Back, sides and door frame of a control cabinet, hung behind a machine. 20 a year.

- Datum: middle of the back, at the lower edge.
- Legs: two 80 mm tubes, centres 340 mm to each side, with M8 threads at heights 60 and 960. Ledges on them carry the weight.
- Equipment: arrives wired on a panel 730 x 960 x 4 mm, through the front. It hangs on M8 studs 340 mm to each side at heights 230 and 880, 12 mm off the back; about 45 kg. The deepest device is 165 mm.
- Right side: snap-in fan, 116 mm hole, 200 high and 150 forward. Left side: main switch, 22.3 mm hole, 700 high and 150 forward.
- A roof and a floor plate are welded on; a door closes the front, held shut by six M5 screws 384 mm to each side at heights 60, 500 and 940.
- Earthed with an M6 stud.

The wired panel has to pass through the front, and that sets the opening. I fold back, sides and two front lips from one sheet of 2 mm DC01: laser-cut, four bends, powder-coated once roof and floor are welded on.

- 800 mm wide with 30 mm lips leaves 740 mm between them, so the 730 mm panel passes with 5 mm on each side. Its edges then stand 35 mm in from the cabinet's sides, but the fan reaches 45 mm in and the main switch 66 mm, so both are fitted after the panel.
- 1,000 mm high holds the 960 mm panel.
- 300 mm deep: the panel's face is 18 mm from the outside of the back, so a 165 mm device ends at 183 and leaves over 100 mm for cables.

The lips stiffen the front edges. Each has three holes for M5 rivet nuts, because 2 mm is too thin for a good thread. The leg screws get 11 mm holes, as the legs are welded and may be a little off. Four 8 mm holes take the pressed-in panel studs, about 110 N each, and one of 6 mm the earth stud. The spot round the earth stud is masked from the powder, inside the cabinet, so that the earth lug lies on bare steel.

CAD program (build123d, mm):

```python
"""Cabinet shell."""

from collections import namedtuple
from build123d import *

Holes = namedtuple("Holes", "points way d depth pitch blind head sink cone ream", defaults=(0, False, 0, 0, 0, False))
RIGHT = (1, 0, 0)
IN = (0, 0, -1)
CLEARANCE = {3: 3.4, 4: 4.5, 5: 5.5, 6: 6.6, 8: 9, 10: 11, 12: 13.5}  # ISO 273
RUN_OUT = 3  # pitches of drilled hole under a blind thread
RIVET_NUT_D = 7
RIVET_NUT_HEAD = 9


def pair(half, middle=0):
    return [middle - half, middle + half]


def grid(xs, ys, zs):
    xs, ys, zs = (v if isinstance(v, (list, tuple)) else [v] for v in (xs, ys, zs))
    return [(x, y, z) for x in xs for y in ys for z in zs]


def clear(m, points, way, depth):
    return Holes(points, way, CLEARANCE[m], depth)


def riveted(points, way, depth):
    return Holes(points, way, RIVET_NUT_D, depth, cone=RIVET_NUT_HEAD)


VENT_HOLE = 116
BUTTON_HOLE = 22.3
CABINET = (800, 1000, 300)
CABINET_T = 2
CABINET_LIP = 30
LEG_HALF = 340
LEG_SCREW_YS = (60, 960)
PANEL = (730, 960, 4)
PANEL_STUD = (8, 30)
PANEL_STUD_YS = (230, 880)
SIDE_FAN, SIDE_SWITCH = (200, 150), (700, 150)  # y, z
EARTH_AT, SHELL_EARTH_AT, DOOR_EARTH_AT = (-200, 60), (60, 110), (-290, 60)
STUD_D = 6
CABINET_SCREWS = grid(pair(LEG_HALF), LEG_SCREW_YS, CABINET_T)
LIP_POINTS = grid(pair(CABINET[0] / 2 - 16), (60, 500, 940), CABINET[2])
PANEL_STUDS = Holes(grid(pair(LEG_HALF), PANEL_STUD_YS, CABINET_T), IN, PANEL_STUD[0], CABINET_T)
CABINET_HOLES = [clear(10, CABINET_SCREWS, IN, CABINET_T), riveted(LIP_POINTS, IN, CABINET_T), PANEL_STUDS]
EARTH_HOLES = {"panel": Holes(grid(*EARTH_AT, PANEL[2]), IN, STUD_D, PANEL[2]), "shell": Holes(grid(-CABINET[0] / 2, *SHELL_EARTH_AT), RIGHT, STUD_D, CABINET_T),
               "door": Holes(grid(*DOOR_EARTH_AT, CABINET_T), IN, STUD_D, CABINET_T)}
CUT = Mode.SUBTRACT
RISING, SINKING = (Align.CENTER, Align.CENTER, Align.MIN), (Align.CENTER, Align.CENTER, Align.MAX)
ACROSS = {"X": Plane.YZ, "Y": Plane.ZX, "Z": Plane.XY}


def facing(point, way):
    return Plane(origin=point, z_dir=way).location


def disc(d, start, end, at=(0, 0), axis="Z", mode=Mode.ADD):
    with Locations(ACROSS[axis].location * Pos(*at, min(start, end))):
        Cylinder(d / 2, abs(end - start), align=RISING, mode=mode)


def draw(sketch, start, end, axis="Z", mode=Mode.ADD):
    extrude(ACROSS[axis].offset(start) * sketch, amount=end - start, dir=ACROSS[axis].z_dir, mode=mode)


def drill(*patterns):
    for holes in patterns:
        with Locations(*[facing(point, -Vector(holes.way)) for point in holes.points]):
            Cylinder(holes.d / 2, holes.depth, align=SINKING, mode=CUT)
            if holes.head:
                Cylinder(holes.head / 2, holes.sink, align=SINKING, mode=CUT)
            if holes.cone:
                Cone(holes.d / 2, holes.cone / 2, (holes.cone - holes.d) / 2, align=SINKING, mode=CUT)
            if holes.blind:
                Cylinder((holes.d - holes.pitch) / 2, holes.depth + RUN_OUT * holes.pitch, align=SINKING, mode=CUT)


def polygon(corners):
    """Corners are (x, y) or (x, y, radius)."""
    with BuildSketch() as outline:
        with BuildLine():
            Polyline(*[c[:2] for c in corners], close=True)
        make_face()
        for x, y, radius in (c for c in corners if len(c) == 3):
            fillet(outline.vertices().sort_by_distance((x, y, 0))[0], radius)
    return outline.sketch


def folded(line, t, radii=None):
    """The section of a bent sheet that lies to the left of the line; its inside radii are t unless given."""
    points = [Vector(*p) for p in line]
    normals = [(b - a).normalized().rotate(Axis.Z, 90) for a, b in zip(points, points[1:])]
    near, far = [line[0]], [tuple(points[0] + normals[0] * t)[:2]]
    for point, a, b, r in zip(points[1:], normals, normals[1:], radii or [t] * len(line)):
        left, mitre = a.cross(b).Z > 0, point + (a + b) * (t / (1 + a.dot(b)))
        near.append((point.X, point.Y, r + t * left))
        far.append((mitre.X, mitre.Y, r + t * (not left)))
    return polygon(near + [line[-1], tuple(points[-1] + normals[-1] * t)[:2]] + far[::-1])


half, high, deep = CABINET[0] / 2, *CABINET[1:]
with BuildPart() as shell:
    draw(folded([(deep, half - CABINET_LIP), (deep, half), (0, half), (0, -half), (deep, -half), (deep, CABINET_LIP - half)], CABINET_T), 0, high, "Y")
    disc(VENT_HOLE, half - CABINET_T, half, SIDE_FAN, "X", CUT)
    disc(BUTTON_HOLE, -half, CABINET_T - half, SIDE_SWITCH, "X", CUT)
    drill(*CABINET_HOLES, EARTH_HOLES["shell"])

result = shell.part
```
